- Side plate of a twin-piston pump. Two stand behind a guide block, 74 apart inside, and hold the camshaft between them. One part must serve both sides, turned by 180°; 2,400 a year.
- Datum: block's rear face z = 0 (rearward positive), pump's mid-plane y = 0. The block is 66 high.
- Camshaft at z 23, in a 608 bearing (22 × 7). In the worst case 450 N pushes it rearwards.
- NEMA 23 motor on one side (47.14 square, 38.1 pilot), belt centres 74.4. It must slide 5 in and 1 out.
- Other side: M5 index sensor at z 42.5; board on two M3 spacers at z 142.5 and 185.5.
- Block: M5 screws at y ±27 and a 3 mm dowel at y 18, standing out 3.5, all 5 from the inner face.
- A 20 mm push rod overlaps the inner face by 3 and comes back to z 4.5; its pin is 24 long.
- Rear guard: one M4 screw at z 204.

The bearing, motor and dowel have to agree in position, so I mill the cheek from 6061 flat bar with the bearing and motor seats in one set-up. 

It is 10 mm thick. The bearing seat is 7.1 deep, which gives the shaft 0.1 of end float on each side and leaves a 2.9 mm shoulder. The same thickness takes M5 threads in the front end, with 2.5 mm of metal on each side. At the weakest section between bearing and block, across the notch in the front end, about 390 mm² remain, so 450 N means little over 1 MPa. Stiffness and threads set the size.

The motor's screw holes and pilot are slots 6 mm longer than they are wide, so the motor can slide in to pass the belt and out to tension it. A notch 22 wide and 6 deep in the front end clears the push rod and its pin.

Every cheek has the holes for motor, sensor and board. A few go unused on each side, but one drawing and one set of fixtures cover both.

The part in FreeCAD (millimetres):

```python
"""Cheek. Carries a main bearing, and the motor or the motor board.

Here z = 0 is the block's front face and rearward is negative, so the brief's datum, the block's rear face, is z = -46.
x = 0 is midway between the two cheeks; the inner face is x = 37.
"""

import FreeCAD as App
import Part
from FreeCAD import Vector

MOUNT = 21.5
BLOCK = (112, 66, 46)
DOWEL, DOWEL_IN, DOWEL_SLIP, CHEEK_DOWELS = (3, 10), 6.5, 3.04, [(42, 18), (-42, -18)]
CHEEK_X, CHEEK_T, CHEEK_END, ROD_NOTCH = 37, 10, -250, (10, 12)  # the notch clears the push rod's fork
CAM_Z = -69
BELT_CENTRES = 74.4
MOTOR_Z = CAM_Z - BELT_CENTRES
MOTOR_HOLES = 47.14
MOTOR_PILOT = 38.1
TENSION = 6
SLOT_Z = MOTOR_Z + 2
INDEX = (5, 0.5, 25)
CAM_INDEX_Z = CAM_Z - 19.5
MAIN_BEARING, END_FLOAT = (8, 12.5, 22, 7), 0.1  # bore, inner ring, outside, width
CAGE_SCREWS = [(x, y) for x in (-42, 42) for y in (-27, 27)]
PUMP_BOARD_Z = -210
SHAFT_HOLE = 18
POINT = 0.3  # a drill's point is 0.3 of its diameter long
X, Y, Z = Vector(1, 0, 0), Vector(0, 1, 0), Vector(0, 0, 1)


def drilled(d, depth, at, way):
    """A blind hole from at along way."""
    return [
        Part.makeCylinder(d / 2, depth, at, way),
        Part.makeCone(d / 2, 0, POINT * d, at + way * depth, way),
    ]


def tapped(d, pitch, thread, depth, at, way):
    return [Part.makeCylinder(d / 2, thread, at, way)] + drilled(d - pitch, depth, at, way)


def dowel_hole(d, depth, at, way):
    """Reamed to depth, in a drilled hole that is 1 deeper."""
    return [Part.makeCylinder(d / 2, depth, at, way)] + drilled(DOWEL[0] - 0.1, depth + 1, at, way)


BEARING_SEAT = 22.01


def slot(length, width, y, z, along):
    """A slot through the cheek, with length between the centres of its ends."""
    centre = Vector(CHEEK_X, y, z)
    a, b = centre - along * (length / 2), centre + along * (length / 2)
    tip = along * (width / 2)
    side = along.cross(X) * (width / 2)
    outline = Part.Wire([
        Part.LineSegment(a + side, b + side).toShape(),
        Part.Arc(b + side, b + tip, b - side).toShape(),
        Part.LineSegment(b - side, a - side).toShape(),
        Part.Arc(a - side, a - tip, a + side).toShape(),
    ])
    return Part.Face(outline).extrude(X * CHEEK_T)


MOUNTS = [(-MOUNT, 0), (MOUNT, 0)]
MOTOR_SCREWS = [(y, MOTOR_Z + z) for y in (-MOTOR_HOLES / 2, MOTOR_HOLES / 2) for z in (-MOTOR_HOLES / 2, MOTOR_HOLES / 2)]
MOTOR_SLOTS = {4.5: [(y, z + SLOT_Z - MOTOR_Z) for y, z in MOTOR_SCREWS], MOTOR_PILOT + 0.2: [(0, SLOT_Z)]}
PUMP_BOARD_HOLES = [(0, PUMP_BOARD_Z + x) for x, _ in MOUNTS]

middle = CHEEK_X + CHEEK_T / 2
cheek = Part.makeBox(CHEEK_T, BLOCK[1], -BLOCK[2] - CHEEK_END, Vector(CHEEK_X, -BLOCK[1] / 2, CHEEK_END))

cuts = [Part.makeCylinder(BEARING_SEAT / 2, MAIN_BEARING[3] + END_FLOAT, Vector(CHEEK_X, 0, CAM_Z), X)]
for d, places in ((SHAFT_HOLE, [(0, CAM_Z)]), (INDEX[0], [(0, CAM_INDEX_Z)]), (3, PUMP_BOARD_HOLES)):
    cuts += [Part.makeCylinder(d / 2, CHEEK_T, Vector(CHEEK_X, y, z), X) for y, z in places]
for width, places in MOTOR_SLOTS.items():
    cuts += [slot(TENSION, width, y, z, Z) for y, z in places]
cuts.append(slot(*ROD_NOTCH, 0, -BLOCK[2], Y))
for x, y in CAGE_SCREWS:
    if x > 0:
        cuts += tapped(5, 0.8, 12.5, 15, Vector(x, y, -BLOCK[2]), -Z)
cuts += dowel_hole(DOWEL_SLIP, DOWEL[1] - DOWEL_IN + 0.5, Vector(*CHEEK_DOWELS[0], -BLOCK[2]), -Z)
cuts += tapped(4, 0.7, 8.5, 11, Vector(middle, 0, CHEEK_END), Z)

for tool in cuts:
    cheek = cheek.cut(tool)

result = cheek.removeSplitter()
Part.show(result)
```
